Needed: the upper housing of a waterproof micro servo, which covers its gears, guides its output and hangs it in the frame. In mm; x from the case's middle, z from the servo's underside.

- Seals on a flat gasket at z 15.3, body 23 x 12.2. Four 1.2 screws come up at x ±10, y ±4.65 to z 18.8.
- Output axis at x 5.7: ball bearing 8 across, z 22.3 to 24.3, 125 N sideways; on it a 7.9 x 0.2 washer, then a 6 x 0.8 O-ring on a 6 shaft. The horn turns above z 27.
- Gear pin: 1 across, x 0.05, top at z 24.2, 60 N sideways. Its gears end at z 22.15.
- Wheels up to 9.3 across turn on both axes: on the output's at z 15.95 to 16.75 and 19.45 to 22.15, on the pin's at z 14.85 to 15.65 and 17.05 to 18.25.
- A loose bearing plate, 9.8 wide, x -6 to 10.3, z 18.55 to 19.35, must be centred and kept down.
- Two grommets, necks 3.9, for a 1.9 plate, 27.2 apart, seated from z 15.3.
- A type label, 4.2 x 9.2 x 0.1, sunk in the roof at x -8.5.
- 1 m of water; 200,000 a year.

The bore for the output drives the shape. Bearing seat 8.03, gland 7.28 and shaft hole 6.2 mm get smaller upward, so one core forms all three from inside; the washer closes the gland from below and saves an undercut. The gland squeezes the O-ring 20%. A boss 10.5 mm across leaves 1.2 mm round the bearing.

The pin's seat reaches z 24.5, above the 23.5 mm roof, so a lobe blended into the boss covers it.

I injection mould the piece in PBT with 30% glass, which keeps its size when wet. Ribs down the inside centre the bearing plate with a lead-in, and others stop 0.05 mm above it to keep it down.

The ears are 1.9 mm thick with a rib along each edge that sweeps into the end wall. Their holes open to the tips through 3.3 mm mouths, so a grommet slips in and its 3.9 mm neck is held. The end wall stands only 2.1 mm from the hole's axis, so a round flange could reach just 0.15 mm past the neck before it struck the wall. The body's length and the grommets' spacing fix that distance, so I ask the grommets' designer for flanges cut flat on that side, 2 mm from the axis, which leaves 0.1 mm to the wall, and for a 0.3 mm chamfer on the upper flange's lower edge there, to clear the 0.4 mm radius at the wall's foot. The screws cut their own thread in 1 mm pilot holes.

The part in CadQuery (millimetres):

```python
"""Top case."""

import math
import cadquery as cq

LENGTH, WIDTH, CORNER_R = 23, 12.2, 0.3
UPPER_SEAM = 15.3
ROOF = 23.5
EDGE_R = 0.2
DRAFT = 0.5
WALL = 1
RIB = 0.8
INSIDE_R, FLOOR_R = 0.3, 0.25  # corners of the rooms
FIT = 0.05  # play a side in moulded seats
TOP_PARTING = 16.8  # the mould's line along top case and ears
EAR_SPAN, EAR_TOP = 29.6, 17.2
EAR_HOLE_D, EAR_HOLE_X, EAR_MOUTH = 3.9, 13.6, 3.3
EAR_RIB_W, EAR_RIB_TOP, EAR_RIB_R, EAR_ROOT_R = 1, 18.1, 1.6, 0.4
OUTPUT_X = 5.7
BOSS_D, BOSS_TOP, BOSS_FOOT_R = 10.5, 25.9, 0.3
COLLAR_D, COLLAR_TOP = 7.5, 26.2
LOBE_W, LOBE_END, LOBE_TOP, LOBE_BLEND = 4, -3.1, 25, 1.5
TONGUE_W, TONGUE_END, TONGUE_BLEND = 1.8, -1.3, 0.6
DIMPLE_D, DIMPLE_DEPTH, DIMPLE_Z = 0.8, 0.1, 20.3
RECESS_X, RECESS_L, RECESS_W, RECESS_DEPTH = -7.3, 7, 10, 0.15
CEILING = ROOF - WALL
DECK_TOP = 14.7
RELIEF_R = 4.95  # the end wall is hollowed round the two wheels on the output's axis
SCREW_X, SCREW_Y, POST_R = 10, 4.65, 1.3
SCREW_PITCH = 0.4
SCREW_HOLE = 1.3
SCREW_PILOT = 1
SCREWS = [(i * SCREW_X, j * SCREW_Y) for i in (-1, 1) for j in (-1, 1)]
LABEL_R = 0.6
STAGES = [(0.3, 7, 30, 0.8), (0.3, 8, 30, 0.8), (0.3, 8, 30, 1.2), (0.3, 8, 30, 2.7)]
MESH_SET = 0.05  # the gear pin stands this much nearer the output's axis than the gears' pitch circles ask
GEAR_GAP, END_PLAY = 0.3, 0.15  # between two wheels; along each shaft and under the motor
SLIP = 0.03  # play of the output's journal and of its bearing's outer ring in their holes
LEAD_IN = 0.25
CENTRES = [module * (pinion + wheel) / 2 for module, pinion, wheel, _ in STAGES]
PIN_X = OUTPUT_X - CENTRES[3] + MESH_SET
PLATE_Z = DECK_TOP + GEAR_GAP * 3.5 + sum(stage[3] for stage in STAGES[:3])
PIN_D = 1
PIN_L = 12
PIN_Z = 12.2
PIN_PAD_D = 1.9
PLATE_T = 0.8
PLATE_W = 9.8
PLATE_TAIL = -6
PLATE_GAP = 0.2
PLATE_TOP = PLATE_Z + PLATE_T
PLATE_NOSE = LENGTH / 2 - WALL - PLATE_GAP
PEG_Y = 3.4
PILLAR_X = (PIN_X + OUTPUT_X) / 2
HOLD_DOWN_Y = 4.2
GUIDE_W, NOSE_GUIDE_Y, TAIL_GUIDE_X = 1.4, 2, -3.4
LAND_D = 6
HUB_UNDER = 0.1
HUB_OVER = 0.15
GEAR_Z = PLATE_TOP + HUB_UNDER
GEAR_TOP = GEAR_Z + STAGES[3][3]
BEARING_D = 8
BEARING_W = 2
BEARING_Z = GEAR_TOP + HUB_OVER
BEARING_TOP = BEARING_Z + BEARING_W
SHAFT_HOLE_D = 6.2
WASHER_T = 0.2
ORING_CORD, ORING_SQUEEZE, GROOVE_W, GROOVE_LEAD = 0.8, 0.2, 1, 0.15  # greased, on a slow shaft that only swings; 79% fill, 4 N mm of drag
GROOVE_D = LAND_D + 2 * ORING_CORD * (1 - ORING_SQUEEZE)
SEAT_TOP, GROOVE_TOP = BEARING_TOP + WASHER_T + END_PLAY, BEARING_TOP + WASHER_T + GROOVE_W
SLOPE = math.tan(math.radians(DRAFT))


def level(z):
    return cq.Workplane("XY", origin=(0, 0, z))


def room_outline():
    """The room inside the walls, with a screw post in each corner."""
    x, y = LENGTH / 2 - WALL, WIDTH / 2 - WALL
    post_x, post_y = SCREW_X - POST_R, SCREW_Y - POST_R
    points = [
        (x, -post_y), (x, post_y), (post_x, post_y), (post_x, y),
        (-post_x, y), (-post_x, post_y), (-x, post_y), (-x, -post_y),
        (-post_x, -post_y), (-post_x, -y), (post_x, -y), (post_x, -post_y),
        (x, -post_y),
    ]
    posts = cq.selectors.BoxSelector((-SCREW_X, -SCREW_Y, -1), (SCREW_X, SCREW_Y, 1))
    return (
        cq.Sketch()
        .polygon(points)
        .vertices(">X or <X or >Y or <Y")
        .fillet(INSIDE_R)
        .reset()
        .vertices(posts)
        .fillet(POST_R)
        .reset()
    )


def hollow(mouth, floor):
    """The room of a case piece as a solid, drafted from its mouth and rounded at its floor."""
    room = level(mouth).placeSketch(room_outline()).extrude(floor - mouth, taper=DRAFT)
    return room.faces(">Z").edges().fillet(FLOOR_R)


def side_ribs(x, reach, end, root=WIDTH / 2 - WALL + 0.2, width=RIB):
    """A rib on each long wall, standing in as far as y = reach, from the ceiling down to z = end."""
    y = (root + reach) / 2
    return level(CEILING).pushPoints([(x, y), (x, -y)]).rect(width, root - reach).extrude(end - CEILING, taper=DRAFT)


def boss(width, end, blend, top):
    """The boss on the roof, blended into a lobe that reaches to x = end."""
    r, half = BOSS_D / 2 + (BOSS_TOP - ROOF) * SLOPE, width / 2
    blend_x = OUTPUT_X - math.sqrt((r + blend) ** 2 - (half + blend) ** 2)
    x = OUTPUT_X + (blend_x - OUTPUT_X) * r / (r + blend)
    y = (half + blend) * r / (r + blend)
    return (
        level(ROOF)
        .moveTo(end + half, half)
        .threePointArc((end, 0), (end + half, -half))
        .lineTo(blend_x, -half)
        .tangentArcPoint((x, -y), relative=False)
        .threePointArc((OUTPUT_X + r, 0), (x, y))
        .tangentArcPoint((blend_x, half), relative=False)
        .close()
        .extrude(top - ROOF, taper=DRAFT)
    )


def end_x(z):
    return LENGTH / 2 - (z - TOP_PARTING) * SLOPE


# body and ears, drafted both ways from the parting line
plan = cq.Sketch().rect(EAR_SPAN, WIDTH).vertices().fillet(CORNER_R).reset()
case = level(TOP_PARTING).placeSketch(plan).extrude(ROOF - TOP_PARTING, taper=DRAFT)
case = case.union(level(TOP_PARTING).placeSketch(plan).extrude(UPPER_SEAM - TOP_PARTING, taper=DRAFT))

# the end walls sweep out into the ears' edge ribs
shoulder = (
    cq.Workplane("XZ")
    .polyline([(end_x(EAR_RIB_TOP), EAR_RIB_TOP), (EAR_SPAN, EAR_RIB_TOP), (EAR_SPAN, BOSS_TOP), (end_x(BOSS_TOP), BOSS_TOP)])
    .close()
    .extrude(WIDTH, both=True)
    .edges(cq.selectors.NearestToPointSelector((end_x(EAR_RIB_TOP), 0, EAR_RIB_TOP)))
    .fillet(EAR_RIB_R)
)
case = case.cut(shoulder).cut(shoulder.mirror("YZ"))
spread = 2 * (ROOF - EAR_TOP) * SLOPE
troughs = (
    level(ROOF)
    .rarray(2 * end_x(EAR_TOP) + WIDTH, 1, 2, 1)
    .rect(WIDTH + spread, WIDTH - 2 * EAR_RIB_W + spread)
    .extrude(EAR_TOP - ROOF, taper=DRAFT)
    .faces("<Z")
    .edges("|Y")
    .fillet(EAR_ROOT_R)
)
case = case.cut(troughs)
case = case.faces(">Z").edges().fillet(EDGE_R)

# mounting holes, open to the tips
case = case.cut(level(UPPER_SEAM).rarray(2 * EAR_HOLE_X, 1, 2, 1).circle(EAR_HOLE_D / 2).extrude(EAR_RIB_TOP - UPPER_SEAM))
case = case.cut(
    level(UPPER_SEAM).rarray(2 * EAR_HOLE_X + EAR_MOUTH, 1, 2, 1).rect(EAR_MOUTH, EAR_MOUTH).extrude(EAR_RIB_TOP - UPPER_SEAM)
)

# boss, blended into the tongue and the lobe over the gear pin, and its collar
case = case.union(boss(TONGUE_W, TONGUE_END, TONGUE_BLEND, BOSS_TOP))
case = case.faces(">Z").edges().fillet(EDGE_R)
case = case.union(boss(LOBE_W, LOBE_END, LOBE_BLEND, LOBE_TOP))
roof = case.faces("|Z").filter(lambda face: abs(face.Center().z - ROOF) < FIT).val()
case = case.newObject(roof.innerWires()[0].Edges()).fillet(BOSS_FOOT_R)
case = case.union(level(BOSS_TOP).center(OUTPUT_X, 0).circle(COLLAR_D / 2).extrude(COLLAR_TOP - BOSS_TOP))
case = case.faces(">Z").edges().fillet(EDGE_R / 2)

# dimple in the long side toward -y
case = case.cut(
    cq.Workplane(
        obj=cq.Solid.makeCone(
            DIMPLE_D / 2, DIMPLE_D / 2 - DIMPLE_DEPTH, DIMPLE_DEPTH, cq.Vector(0, -WIDTH / 2, DIMPLE_Z), cq.Vector(0, 1, 0)
        )
    )
)

# recess for the type label
recess = level(ROOF).center(RECESS_X, 0).rect(RECESS_L, RECESS_W).extrude(-RECESS_DEPTH).edges("|Z").fillet(LABEL_R)
case = case.cut(recess)

# gear room and the screws' pilot holes
mouth = UPPER_SEAM
case = case.cut(hollow(mouth, CEILING))
relief = cq.Solid.makeCone(
    RELIEF_R, RELIEF_R - (CEILING - mouth) * SLOPE, CEILING - mouth, cq.Vector(OUTPUT_X, 0, mouth), cq.Vector(0, 0, 1)
)
case = case.cut(cq.Workplane(obj=relief).rotate((OUTPUT_X, 0, 0), (OUTPUT_X, 0, 1), 180))
pilot = (
    cq.Workplane("XZ")
    .polyline([(0, mouth), (SCREW_HOLE / 2, mouth), (SCREW_PILOT / 2, mouth + SCREW_PITCH), (SCREW_PILOT / 2, CEILING), (0, CEILING)])
    .close()
    .revolve(360, (0, 0, 0), (0, 1, 0))
)
for x, y in SCREWS:
    case = case.cut(pilot.translate((x, y, 0)))

# guides with a lead-in, which meet the bearing plate's sides, nose and tail without play
lean = (CEILING - PLATE_TOP) * SLOPE
side = PLATE_W / 2 - lean
guide_end = PLATE_Z - LEAD_IN
nose_x = PLATE_NOSE - lean + RIB / 2
nose_guides = (
    level(CEILING)
    .pushPoints([(nose_x, NOSE_GUIDE_Y), (nose_x, -NOSE_GUIDE_Y)])
    .rect(RIB, GUIDE_W)
    .extrude(guide_end - CEILING, taper=DRAFT)
)
for guides in (
    nose_guides,
    side_ribs(OUTPUT_X, side, guide_end, side + RIB, 2 * GUIDE_W),
    side_ribs(TAIL_GUIDE_X, side, guide_end, side + RIB, GUIDE_W),
    side_ribs(PLATE_TAIL + lean - RIB / 2, PEG_Y, guide_end, side + RIB),
):
    case = case.union(guides.faces("<Z").edges().chamfer(LEAD_IN))

# ribs that keep the bearing plate down
for x in (PILLAR_X, PLATE_TAIL + RIB / 4):
    case = case.union(side_ribs(x, HOLD_DOWN_Y, PLATE_TOP + FIT))

# upper seat of the gear pin, in a pad that ends the play of the gears on it
pad_z, pin_top = GEAR_TOP + END_PLAY, PIN_Z + PIN_L + GEAR_GAP
case = case.union(level(pad_z).center(PIN_X, 0).circle(PIN_PAD_D / 2).extrude(CEILING - pad_z))
pin_seat = (
    cq.Workplane("XZ", origin=(PIN_X, 0, 0))
    .polyline([(0, pad_z), (PIN_D / 2 + 0.15, pad_z), (PIN_D / 2, pad_z + LEAD_IN), (PIN_D / 2, pin_top), (0, pin_top)])
    .close()
    .revolve(360, (0, 0, 0), (0, 1, 0))
)
case = case.cut(pin_seat)

# full round seat that the bearing slides into, O-ring gland, each with its lead-in, and shaft hole
bore, gland = (BEARING_D + SLIP) / 2, GROOVE_D / 2
output_seat = (
    cq.Workplane("XZ", origin=(OUTPUT_X, 0, 0))
    .polyline([
        (0, CEILING), (bore + LEAD_IN, CEILING), (bore, CEILING + LEAD_IN), (bore, SEAT_TOP),
        (gland + GROOVE_LEAD, SEAT_TOP), (gland, SEAT_TOP + GROOVE_LEAD), (gland, GROOVE_TOP),
        (SHAFT_HOLE_D / 2, GROOVE_TOP), (SHAFT_HOLE_D / 2, COLLAR_TOP), (0, COLLAR_TOP),
    ])
    .close()
    .revolve(360, (0, 0, 0), (0, 1, 0))
)
case = case.cut(output_seat)

result = case
```
